- Upright pivot of the front swivel wheel on a household robot.
- Datum: lower face of the chassis boss, on the swivel axis; up is positive.
- Chassis boss: plastic, bore 4.16 mm, from 0 to 10 mm. The stem turns freely in it.
- Wheel fork: acetal, top at −1.5 mm, bore 3.87 mm down to −9 mm. It must turn with the stem and not pull off.
- Nothing may stand higher than 14 mm.
- Loads: 8 N upward from the floor; 24 N sideways, 22 mm below the datum, when both drive wheels push against a threshold.
- The assembly must stay in when the robot is lifted, yet be removable for repair.
- Wet floors. 100,000 a year.

The sideways push decides the material: 24 N × 22 mm = 528 N mm, which in a 3.96 mm pin gives 87 MPa. Low-carbon steel carries that easily, and at this volume it is headed from wire with almost no waste.

The only upset is a collar, 7 mm across and 1.5 mm thick. It fills the gap between fork and boss, so the floor's 8 N goes through a flat steel ring into the boss's face.

Below the collar, 7.2 mm of knurled pin is pressed into the fork. Above it, the plain shank has 0.2 mm of clearance over the 10 mm bearing. A rolled groove, 3.2 mm in diameter and 0.65 wide, starts 0.1 mm above the boss and takes a standard E-clip. The groove lies beyond the bearing, where there is no bending. Zinc plating protects it from wet floors.

CAD program (build123d, mm):

```python
"""Caster stem. Heights count from the floor: the brief's datum, the boss's lower face, is at z = 32. The knurl below the collar isn't drawn."""

import math
from build123d import *

LEAD_IN = 0.3
CASTER_ROOF = 32
CASTER_BOSS_TOP = 42


def outline(*points):
    """A closed outline: (x, y) is reached by a line, (via x, via y, x, y) by an arc."""
    here, edges = points[0], []
    for point in (*points[1:], points[0]):
        if len(point) == 4:
            edges.append(Edge.make_three_point_arc(here, point[:2], point[2:]))
        elif math.dist(here, point) > 1e-6:
            edges.append(Edge.make_line(here, point))
        here = point[-2:]
    with BuildSketch() as s:
        add(Face(Wire(edges)))
    return s.sketch


def revolved(*profile):
    """An outline of (radius, z), turned about z."""
    return Solid.revolve(Plane.XZ * outline(*profile).face(), 360, Axis.Z)


AXLE_D = 3.96
FORK_TOP, STEM_Z, COLLAR_D, CLIP_GROOVE = CASTER_ROOF - 1.5, (23.3, 44.2), 7, (CASTER_BOSS_TOP + 0.1, CASTER_BOSS_TOP + 0.75)


def stem_profile(grooved):
    r, (low, high) = AXLE_D / 2, STEM_Z
    groove = [(r, CLIP_GROOVE[0]), (1.6, CLIP_GROOVE[0]), (1.6, CLIP_GROOVE[1]), (r, CLIP_GROOVE[1])] if grooved else []  # E-clip DIN 6799 3.2
    return [(0, low), (r - LEAD_IN, low), (r, low + 0.5), (r, FORK_TOP), (COLLAR_D / 2, FORK_TOP), (COLLAR_D / 2, CASTER_ROOF), (r, CASTER_ROOF), *groove, (r, high - 0.5), (r - LEAD_IN, high), (0, high)]


with BuildPart() as stem:
    add(revolved(*stem_profile(True)))

result = stem.part
```
